The front of a scooter's saddle is finished by a small gloss cover, behind which the cushion begins. A rider may slide forward on to it: 650 N.

Datum: the screw's axis where the saddle shell's inner ledge ends, y to the rear, z up. A 2.9 mm screw comes up through that ledge from a grip pocket below. A rigid backbone, about 29 mm wide, lies underneath, its top at z 6 at y −33, z 13 at y 0 and z 17 at y 40; a hole of about 8 mm goes through it on the screw's axis. The saddle's top surface is at z 9 at y −40 and z 19 at y 0. The shell's sides are about 65 mm apart and end 3.3 mm under that surface; the tip is at y −61. The cushion's edge slopes from y 38 at z 18 up to y 29 at z 37.

No screw may show from above, and we have no paint line for plastics. 20,000 a year.

Gloss without paint means ABS, injection moulded against a polished cavity.

The cover is a 3 mm skin that continues the saddle's top surface and covers the shell's edge, with a seam of 0.3 mm to shell and cushion.

The backbone is there to carry the 650 N. Two cross ribs, 22 mm wide, therefore stand on it at y −23 and y 19, one on each side of the screw. They are about 1.8 mm thick at their feet, so the load presses there with some 8 MPa, and the skin only bridges between them. They stay thinner than the skin, which limits sink marks in the gloss face.

Between the ribs a boss, 6 mm thick at its foot, runs down through the backbone's hole to the shell's ledge. The thread-forming screw pulls it against the ledge from below, inside the grip pocket, so nothing shows on top. The boss's hole is 15.7 mm deep and goes up to the skin: at 14 mm it would stop 1.7 mm short, and the ABS there, 4.7 mm thick, could leave a sink mark in the gloss face. The wall round the hole is about 2.2 mm thick at the skin, and so stays thinner than it, as the ribs do. Skin, ribs and boss all draw upward, and the mould needs no slides.

The model, in CadQuery:

```python
"""Saddle nose, in the scooter's coordinates: the brief's datum lies at x 0, y -105, z 705.3."""

import math
import cadquery as cq

SEAM = 0.3  # between covers
KEEL_Z, KEEL_SLOPE = 663, -0.19  # the flat underside: its height at y = 0, and its slope
SADDLE = [(0, -156, 0, -165, 704, 0), (13, -153, 16, -161, 705, 0), (22, -141, 27, -147, 707, 0), (25, -114, 31, -118, 711, 0), (26, -80, 34, -84, 711, 0),
          (27, -45, 41, -46, 704, 0), (30, -8, 54, -2, 698, 0), (37, 28, 68, 43, 707, 2), (44, 54, 80, 84, 716, 6), (42, 72, 80, 115, 721, 9), (27, 82, 57, 137, 722, 10), (0, 84, 0, 144, 722, 9)]
ROOF = [(-185, 701, 24, 697), (-145, 714, 28, 707), (-105, 724, 32, 712), (-65, 731, 38, 706), (-25, 735, 46, 694), (15, 735, 59, 700), (60, 734, 73, 710), (105, 731, 81, 719), (160, 722, 84, 716)]  # y, top; x, z of the edge
ROOF_FALL = [(0, 0), (0.35, 0.02), (0.62, 0.12), (0.83, 0.5), (1, 1), (1.12, 1.4)]  # shares of the edge's x and of its drop
PAD_SEAM = [(-76, 742), (-67, 723), (-55, 703), (-38, 688), (-15, 685.5)]  # y, z; from there straight to the rear
PAN_Z, PAN_SLOPE = 688, 0.15
GRIP = (-147, -76, 20, 703)  # the pocket under the saddle's nose: from y, to y, half width, ceiling
CAP_SCREW_Y = -105
SPINE_TOP = [(-138, 711), (-105, 718), (-65, 722), (-15, 708), (30, 704), (76, 700)]  # y, z: the pan's backbone, which carries the nose
CAP_RIBS = (-128, -86)


def both_sides(half):
    """Points (x, ...) from the centre line outward, completed to the other side."""
    return [(-p[0], *p[1:]) for p in half[:0:-1]] + list(half)


def even_ring(half):
    """A closed outline from its half, which begins and ends on the centre plane."""
    points = half[::-1] + [cq.Vector(-p.x, p.y, p.z) for p in half[1:-1]]
    edge = cq.Edge.makeSpline(points, periodic=True, parameters=[float(k) for k in range(len(points) + 1)])
    return cq.Wire.assembleEdges([edge])


def beside(points, gap):
    """A plane row of points, moved to its right by gap."""
    out = []
    for k, (u, v) in enumerate(points):
        a, b = points[max(k - 1, 0)], points[min(k + 1, len(points) - 1)]
        run = math.dist(a, b)
        out.append((u + gap * (b[1] - a[1]) / run, v - gap * (b[0] - a[0]) / run))
    return out


def even(rows, count):
    """So many rows at even steps, on smooth curves through the given ones: a loft through few or uneven sections bulges."""
    steps = [math.dist(a, b) for a, b in zip(rows, rows[1:])]
    rates = [[(v - u) / h for u, v in zip(a, b)] for a, b, h in zip(rows, rows[1:], steps)]
    slopes = [rates[0], *([2 * p * q / (p + q) if p * q > 0 else 0 for p, q in zip(a, b)] for a, b in zip(rates, rates[1:])), rates[-1]]
    out = []
    for i in range(count):
        s, k = i * sum(steps) / (count - 1), 0
        while k < len(steps) - 1 and s > steps[k]:
            s, k = s - steps[k], k + 1
        t, h = s / steps[k], steps[k]
        out.append(tuple((1 + 2 * t) * (1 - t) ** 2 * a + t * (1 - t) ** 2 * h * p + t * t * (3 - 2 * t) * b + t * t * (t - 1) * h * q
                         for a, b, p, q in zip(rows[k], rows[k + 1], slopes[k], slopes[k + 1])))
    return out


def keel(y):
    return KEEL_Z + KEEL_SLOPE * y


def saddle_hull():
    """The saddle's flanks, which flare from the flat underside up past the widest line."""
    rows, rings = SADDLE + [(-a, b, -c, *rest) for a, b, c, *rest in SADDLE[-2:0:-1]], ([], [], [])
    for k, (x0, y0, x1, y1, z1, bulge) in enumerate(SADDLE):
        before, after, z0 = rows[k - 1], rows[k + 1], keel(y0)
        out = cq.Vector(after[3] + after[1] - before[3] - before[1], before[2] + before[0] - after[2] - after[0], 0).normalized()
        rise = cq.Vector(x1 - x0, y1 - y0, z1 - z0)
        for ring, z in zip(rings, (z0, (z0 + 740) / 2, 740)):
            t = (z - z0) / rise.z
            ring.append(cq.Vector(x0, y0, z0) + rise * t + out * (4 * bulge * t * (1 - t)))
    return cq.Workplane(obj=cq.Solid.makeLoft([even_ring(ring) for ring in rings]))


def saddle_roof(inset=0.0):
    """All that lies under the top of the saddle."""
    def section(y, top, edge_x, edge_z):
        side = beside(both_sides([(f * edge_x, top - (top - edge_z) * drop) for f, drop in ROOF_FALL]), inset)
        reach = side[-1][0] + 30
        # one step of the spline's parameter to each point, so that the sections of the loft match
        return (
            cq.Workplane("XZ", origin=(0, y, 0))
            .spline(side, parameters=[float(k) for k in range(len(side))])
            .lineTo(reach, 625)
            .lineTo(-reach, 625)
            .close()
            .val()
        )
    return cq.Workplane(obj=cq.Solid.makeLoft([section(*row) for row in even(ROOF, 18)]))


def pan_level(y):
    return PAN_Z + PAN_SLOPE * y


def over_seam(gap=0.0):
    """All that lies above and behind the seam between the saddle's shell and its pad."""
    line = beside(PAD_SEAM, -gap)
    line[-1] = (PAD_SEAM[-1][0], pan_level(PAD_SEAM[-1][0]) + gap)
    return (
        cq.Workplane("YZ", origin=(-140, 0, 0))
        .spline(line, tangents=[(0.42, -0.9), (1, PAN_SLOPE)])
        .lineTo(200, pan_level(200) + gap)
        .lineTo(200, 790)
        .lineTo(line[0][0], 790)
        .close()
        .extrude(280)
    )


def peg(d0, d1, z0, z1):
    """A pin, boss or cored hole with draft, on the cap's screw."""
    return cq.Workplane(obj=cq.Solid.makeCone(d0 / 2, d1 / 2, z1 - z0, cq.Vector(0, CAP_SCREW_Y, z0)))


def rib(y, w, l, z0, z1, lean):
    """A rib, w by l at its top z1, whose sides lean in by so many degrees toward z0."""
    less = (z1 - z0) * math.tan(math.radians(lean))
    return (
        cq.Workplane("XY", origin=(0, y, z0))
        .rect(w - 2 * less, l - 2 * less)
        .workplane(offset=z1 - z0)
        .rect(w, l)
        .loft(ruled=True)
    )


def under_spine():
    """All that lies under the top of the pan's backbone."""
    top = SPINE_TOP
    return (
        cq.Workplane("YZ", origin=(-100, 0, 0))
        .polyline([(top[0][0] - 5, 660), (top[0][0] - 5, top[0][1] - 1), *top, (top[-1][0] + 5, top[-1][1]), (top[-1][0] + 5, 660)])
        .close()
        .extrude(200)
    )


foot = GRIP[3] + 2.3
nose = cq.Workplane("XY", origin=(0, -200, 690)).box(140, 152, 70, centered=(True, False, False))
cap = (
    saddle_hull()
    .intersect(saddle_roof())
    .intersect(nose)
    .cut(saddle_roof(3).cut(peg(6, 6.8, foot, 730)))
    .cut(over_seam(-SEAM))
)
rib_roof = saddle_roof(1.5)
for y in CAP_RIBS:
    cap = cap.union(rib(y, 22, 2.2, 705, 735, 0.6).intersect(rib_roof).cut(under_spine()))  # they stand on the pan's backbone
cap = cap.cut(peg(2.35, 2.1, foot, foot + 15.7))  # up to the skin, against a sink mark

result = cap
```
